Design the coupling between a cabinet's lock cylinder and the rod that it turns.

- Lock side: a 7 mm square spigot, 1.0 mm high, with an M4 thread in its end. Its shoulder is the datum. The screw's head is 9.4 mm across and 2.2 mm high, driven from behind with a 2.5 mm hex key.
- Rod side: on the same axis, flattened to 10 x 2 mm. The flat begins 5.4 mm behind the datum and is 14 mm long. Unlocked and seen from the front, its right end must be tilted up 15 degrees.
- The rod is already in place when the lock is pushed in, so the two must engage blind.
- Already screwed to the cylinder, the part must pass a 19.4 mm hole with upright flats 16.4 mm apart.
- Torque up to 0.5 N·m over a quarter turn. Damp air. 4,000 a year.

The screw head sits on the axis, exactly where the rod wants to be, so the coupling has to reach round it. A U of 1.2 mm DC01 does that: the front leg sits on the spigot, the rear leg takes the rod, and 10.6 mm between them leaves room for the head and the rod's end.

The front leg has a 7.2 mm square hole. At 1.2 mm it is thicker than the spigot is high, so the screw clamps the sheet. The rear leg has a slot of 10.4 x 2.4 mm, turned 15 degrees, which sets the rod's lean. A 4.4 mm hole in its middle lets the hex key through.

The U is 14 mm wide, with its bend 8.4 mm below the axis and 6 mm corner radii on top. Raised 2.2 mm, its lower corners lie 9.35 mm from the hole's centre, inside the 9.7 mm radius. It is laser cut, formed over a mandrel and zinc plated.

CAD program (OpenSCAD, mm):

```openscad
// Lock cam. A U that passes the lock's hole. One leg is screwed on the spigot; the other takes the rod's flat and sets its lean.

$fn = 96;

SPIGOT = 7;
CAM_W = 14;
CAM_L = 13;
CAM_T = 1.2;
CAM_DROP = 8.4;
ROD_D = 5;
PAST_CENTRE = 15;  // unlocked, a crank on the rod leans so far beyond upright that the weight of the bar it lifts keeps the lock on its stop

CORNER_R = 6;
eps = 0.01;

// side view of the U, filled, with its walls moved in by inset
module bend(inset) {
    r = 2 * CAM_T - inset;
    hull() {
        for (y = [2 * CAM_T, CAM_L - 2 * CAM_T])
            translate([y, 2 * CAM_T - CAM_DROP]) circle(r);
        translate([inset, 0])
            square([CAM_L - 2 * inset, CAM_W / 2 + eps + inset]);
    }
}

// front view of the legs, rounded at the top
module leg_outline() {
    hull() {
        for (side = [-1, 1])
            translate([side * (CAM_W / 2 - CORNER_R), CAM_W / 2 - CORNER_R])
                circle(CORNER_R);
        translate([-CAM_W / 2, -CAM_DROP - eps]) square([CAM_W, CAM_DROP]);
    }
}

module cam() {
    intersection() {
        rotate([90, 0, 90])
            linear_extrude(CAM_W + 2 * eps, center = true)
                difference() {
                    bend(0);  // outside of the bends
                    bend(CAM_T);  // inside of the bends
                }
        translate([0, CAM_L + eps, 0])
            rotate([90, 0, 0])
                linear_extrude(CAM_L + 2 * eps) leg_outline();
    }
}

// cuts a flat shape through the leg whose outer or inner face is at y
module through_leg(y) {
    translate([0, y + eps, 0])
        rotate([90, 0, 0])
            linear_extrude(CAM_T + 2 * eps) children();
}

module spigot_hole() {
    through_leg(CAM_T) square(SPIGOT + 0.2, center = true);
}

module rod_slot() {
    through_leg(CAM_L)
        rotate(PAST_CENTRE)
            square([2 * ROD_D + 0.4, 0.4 * ROD_D + 0.4], center = true);
}

module key_hole() {
    through_leg(CAM_L) circle(2.2);  // for the screw's key
}

difference() {
    cam();
    spigot_hole();
    rod_slot();
    key_hole();
}
```
